- Driven end shaft of a roller brush: it joins the brush to its bearing and its belt pulley.
- Datum: the outer face of the plug in the brush's tube. The plug has a 15 mm bore, 50 mm deep, with a cross pin whose near side lies 38.5 mm in.
- A 6201 bearing (12 x 32 x 10 mm) sits from 4 to 14 mm outside the datum, fixed on this shaft and free in its housing. Its inner ring is 18.4 mm across at the face.
- A pulley, 28 mm long with a 12 mm bore and a 4 mm keyway, sits from 28 to 56 mm. Its belt runs at 38 mm.
- Belt pull up to 400 N; torque 2.1 N m, 4.2 at peak; 500 rpm.
- Wet surroundings. 200 a year.

The belt pulls 29 mm beyond the bearing's middle, so the shaft bends with 400 x 29 = 11.6 N m there, reversing at each turn. In a plain 12 mm section that is 68 MPa. 303 stainless bears about 240 MPa of such bending when dry, somewhat less when wet, and it stands the water.

Nearly the whole moment acts at the inner corner between the bearing's journal and the collar. A sharp corner can triple the stress, to 204 MPa, which leaves too little in hand for a wet shaft. So this corner has a radius of 0.4 mm: the peak is then about 2.3 x 68 = 156 MPa, and the bearing's own 0.6 mm corner still clears it.

The stub is turned from bar. A knurled spigot, 15.03 mm in diameter and 30 mm long, presses into the plug and ends short of the pin. The collar is 4 mm long, and stops both the spigot and the bearing. At 18 mm in diameter it touches only the inner ring.

The bearing's journal is 12.01 mm for a light press. Beyond it the shaft drops to 11.98 mm, so the ring is forced only over its own width and the pulley slides on. A 16 mm key seat, 2.5 mm deep, lies at the pulley's middle, and the shaft ends flush with the pulley.

CAD program (build123d, mm):

```python
"""Left stub."""

import math
from build123d import *

LEAD = 0.5  # lead-in chamfer
AXLE_PRESS = 0.03
SLIP = 0.02
SEAT = 0.01
B6201 = (12, 32, 10)
KEY_W = 4
KEY_L = 16
KEY_SEAT = 2.5
SHAFT_D, SHAFT_END = 15, 12
BEAM_L = 1700
PLATE_T = 12
PULLEY_L = 28
PULLEY_GAP = 1
BRUSH_L = 1660
PLUG_T = 5
STUB_OUT, STUB_COLLAR, STUB_SEAT = (BEAM_L - BRUSH_L) / 2 - PLUG_T, 18, 30  # each stub is knurled, and pressed into its plug up to a collar: tube and stubs are one shaft on two bearings
STUB_FLOAT = 1  # the right bearing locates the brush; the left one floats each way in its carrier
STUB_FILLET = 0.4  # between journal and collar, where the shaft bends most; it clears the bearing's 0.6 corner


def half_section(points):
    """The half section of a turned piece, from (radius, z) points; a third number chamfers that corner."""
    with BuildSketch(Plane.XZ) as section:
        Polygon(*chamfered(points), align=None)
    return section.sketch


def journal(bore, start, end, beyond):
    """The points of a bearing's journal in a half section; past its end the shaft is smaller, so that the ring is pressed over its own width only."""
    return [((bore + SEAT) / 2, start), ((bore + SEAT) / 2, end), (beyond / 2, end + math.copysign(LEAD, end - start))]


def chamfered(points):
    result = []
    for before, (r, z, *size), after in zip(points[-1:] + points[:-1], points, points[1:] + points[:1]):
        for other in (before, after) if size else ():
            length = math.dist((r, z), other[:2])
            result.append((r + (other[0] - r) * size[0] / length, z + (other[1] - z) * size[0] / length))
        result += [] if size else [(r, z)]
    return result


def keyseat(length=KEY_L):
    """The seat of a key in a 12 shaft, about z = 0 and open toward +x."""
    with BuildPart() as seat:
        with BuildSketch(Plane.YZ.offset(SHAFT_END / 2 - KEY_SEAT)):
            SlotOverall(length, KEY_W, rotation=90)
        extrude(amount=KEY_W)
    return seat.part


STUB_KEY, STUB_SHOULDER = STUB_OUT + PLATE_T + PULLEY_GAP + PULLEY_L / 2, STUB_OUT - STUB_FLOAT - B6201[2]
STUB_SPIGOT = [(0, -STUB_SEAT), ((SHAFT_D + AXLE_PRESS) / 2, -STUB_SEAT, LEAD), ((SHAFT_D + AXLE_PRESS) / 2, 0), (STUB_COLLAR / 2, 0, 0.3)]
LEFT_STUB = [*STUB_SPIGOT, (STUB_COLLAR / 2, STUB_SHOULDER, 0.3), *journal(SHAFT_END, STUB_SHOULDER, STUB_SHOULDER + B6201[2], SHAFT_END - SLIP),
             ((SHAFT_END - SLIP) / 2, STUB_KEY + PULLEY_L / 2, LEAD), (0, STUB_KEY + PULLEY_L / 2)]

with BuildPart() as stub:
    revolve(half_section(LEFT_STUB), Axis.Z)
    fillet([e for e in stub.edges().filter_by(GeomType.CIRCLE) if abs(e.radius - (SHAFT_END + SEAT) / 2) < 0.01 and abs(e.arc_center.Z - STUB_SHOULDER) < 0.01], STUB_FILLET)
    with Locations((0, 0, STUB_KEY)):
        add(keyseat(), mode=Mode.SUBTRACT)

result = stub.part
```
